The outermost layer of a transformer coil holds down the leads, two fuses and their pads, and covers them.

Datum: coil axis y; the core's sheets are stacked along z.

- Coil body: 46.4 mm wide (x), with 10.4 mm corner radii.
- On each z face lies a pad, 25 x 28 mm, its top 26.7 mm from the axis. It must be held down.
- End flanges: inner faces 35.1 mm apart, outer faces 37.3 mm. Their taped rims measure 49 x 50.6 mm, with 11 mm corner radii. The gap between coil and rim must be closed.
- The core's legs stand at x = ±25.4 mm. Another 0.2 mm tape must still fit between them and the rims.
- Up to 130 °C; varnished afterwards.
- 100,000 a year.

Tape wound under tension holds pads, fuses and leads in one operation, and its adhesive keeps it there until the varnish sets. I use black polyester tape, 0.3 mm in all.

Over the middle it follows the coil's sides and the two pads: 47 x 54 mm outside, with 10.7 mm corners. The outline is convex all round, so tension presses on the pads and the coil's sides. Between them the tape spans the coil's corners.

At each end it steps within 1.5 mm to the flange's rim and covers the rim's full thickness, 37.3 mm from end to end. That closes the gap beside the coil.

The rims are the tight place. There the wrap is 49.6 mm wide, which leaves 0.6 mm to each core leg, enough for the 0.2 mm tape. Along the coil's middle the gap is 1.9 mm.

CAD program (CadQuery, mm):

```python
"""Wrap. Tape drawn over the coil's sides and the two pads, its edges on the flanges' rims."""

import cadquery as cq

TONGUE = 25.4
LAYERS = 50
SHEET_PITCH = 0.52  # with coat and burr: a stacking factor of 0.96
LEG = TONGUE / 2  # also the yoke's and the window's width
WINDOW_L = 1.5 * TONGUE
STACK = LAYERS * SHEET_PITCH
BOBBIN_L, FLANGE_W = WINDOW_L - 0.8, TONGUE + 2 * LEG - 2  # taped, it has 0.4 of end play, so the core's joints shut
FLANGE_H, FLANGE_R, FLANGE_T = 50.2, 11, 1.1
TONGUE_PLAY, STACK_PLAY = 0.4, 0.8
TUBE_WALL = 1.1
TUBE_R = 1.2
BORE_W, BORE_H = TONGUE + TONGUE_PLAY, STACK + STACK_PLAY
TUBE_W, TUBE_H = BORE_W + 2 * TUBE_WALL, BORE_H + 2 * TUBE_WALL
COIL_L = BOBBIN_L - 2 * FLANGE_T
INNER_BUILD, OUTER_BUILD, BARRIER_T, SECONDARY_BUILD, COVER_T = 3.1, 2, 0.3, 3.6, 0.2
OVER_PRIMARY = INNER_BUILD + OUTER_BUILD
OVER_BARRIER = OVER_PRIMARY + BARRIER_T
OVER_COIL = OVER_BARRIER + SECONDARY_BUILD
OVER_COVER = OVER_COIL + COVER_T
COIL_Z = TUBE_H / 2 + OVER_COVER
FIBRE_T = 0.5
FUSE_D = 2.5
WRAP_T, FLARE_L = 0.3, 1.5  # the wrap steps from coil and pads to each rim in a short run
TAPE_T = 0.2
RIM_W, RIM_H = FLANGE_W + 0.2, FLANGE_H + 2 * TAPE_T  # over the gate's scar and the anchor tapes
WRAP_W, WRAP_H = TUBE_W + 2 * (OVER_COVER + WRAP_T), 2 * (COIL_Z + FUSE_D + FIBRE_T + WRAP_T)
WRAP_R = TUBE_R + OVER_COVER + WRAP_T

waist, rim = (WRAP_W, WRAP_H, WRAP_R), (RIM_W + 2 * WRAP_T, RIM_H + 2 * WRAP_T, FLANGE_R + WRAP_T)
half = [(COIL_L / 2 - FLARE_L, waist), (COIL_L / 2, rim), (BOBBIN_L / 2, rim)]


def body(inset):
    sections = [
        cq.Sketch()
        .rect(width - 2 * inset, height - 2 * inset)
        .vertices()
        .fillet(radius - inset)
        .moved(cq.Location(cq.Vector(0, 0, y)))
        for y, (width, height, radius) in sorted(half + [(-y, section) for y, section in half])
    ]
    return cq.Workplane("XZ").placeSketch(*sections).loft(ruled=True)


result = body(0).cut(body(WRAP_T))
```
